- Job: hangs a wind chime from a nail or peg, and lets the buyer put it up without tools.
- Above: a nail or peg up to 8 mm thick.
- Below: the top link of a chain, an oval of 1.2 mm wire, 4.2 mm wide inside. It must not come off in use.
- The link must hang plumb under the nail, so that the chime doesn't pull the hook round.
- Load: 17.7 N straight down, made up of a 15 N pull and the chime's weight. Nothing may open or stay bent.
- Place: indoors or under a porch, in damp air. Buyers handle it, and it should look like copper.
- Needed: 20,000 a year.

One bent wire does both jobs: an open bow for the nail and a closed eye for the chain. The bow's inside is 13 mm across, and its mouth, from bill to neck, is 10 mm, so an 8 mm peg passes easily. The bill ends in a 3 mm straight that points down.

The neck slants so that the eye's centre lies plumb under the bow's. The side of the bow is then 7.5 mm from the line of pull, which gives 17.7 × 7.5 = 133 N·mm. In 2 mm wire that is 169 MPa, about half the 355 MPa yield of the low-carbon steel.

The eye has a 3 mm bore. It is closed round the link until its end is about 0.1 mm from the neck, far less than the link's 1.2 mm wire. The wire former bends the hook in one plane. Tumbling blunts the bill, and copper plating gives the colour. Bare copper would tarnish in damp air and under buyers' hands, and the steel would rust through its pores, so the plated hook is clear-lacquered.

CAD program (CadQuery, mm):

```python
"""Hook."""

from math import atan2, cos, degrees, hypot, radians, sin
import cadquery as cq

HOOK_WIRE, HOOK_R, HOOK_NECK, HOOK_BILL = 2, 7.5, 15, 3  # opens 10 mm, for a nail or screw eye
HOOK_EYE_R, HOOK_EYE_WRAP = 2.5, 293  # closed round the chain

neck = 90 + degrees(atan2(HOOK_EYE_R + HOOK_R, HOOK_NECK))
start = neck - HOOK_EYE_WRAP
bow_z = hypot(HOOK_EYE_R + HOOK_R, HOOK_NECK)  # centre of the bow, plumb above the eye


def eye_point(heading):
    """The point of the eye where the wire runs at this heading."""
    a = radians(heading)
    return HOOK_EYE_R * sin(a), -HOOK_EYE_R * cos(a)


def hook_path():
    """A closed eye, and plumb above it a bow whose bill points straight down."""
    a = radians(neck)
    return (
        cq.Workplane("XZ")
        .moveTo(*eye_point(start))
        .threePointArc(eye_point(start + HOOK_EYE_WRAP / 2), eye_point(neck))
        .line(HOOK_NECK * cos(a), HOOK_NECK * sin(a))
        .threePointArc((0, bow_z + HOOK_R), (HOOK_R, bow_z))
        .line(0, -HOOK_BILL)
    )


path = hook_path()
d = HOOK_WIRE

x, z = eye_point(start)
wire_end = cq.Plane(
    origin=(x, 0, z),
    xDir=(0, 1, 0),
    normal=(cos(radians(start)), 0, sin(radians(start))),
)

result = cq.Workplane(wire_end).circle(d / 2).sweep(path)
```
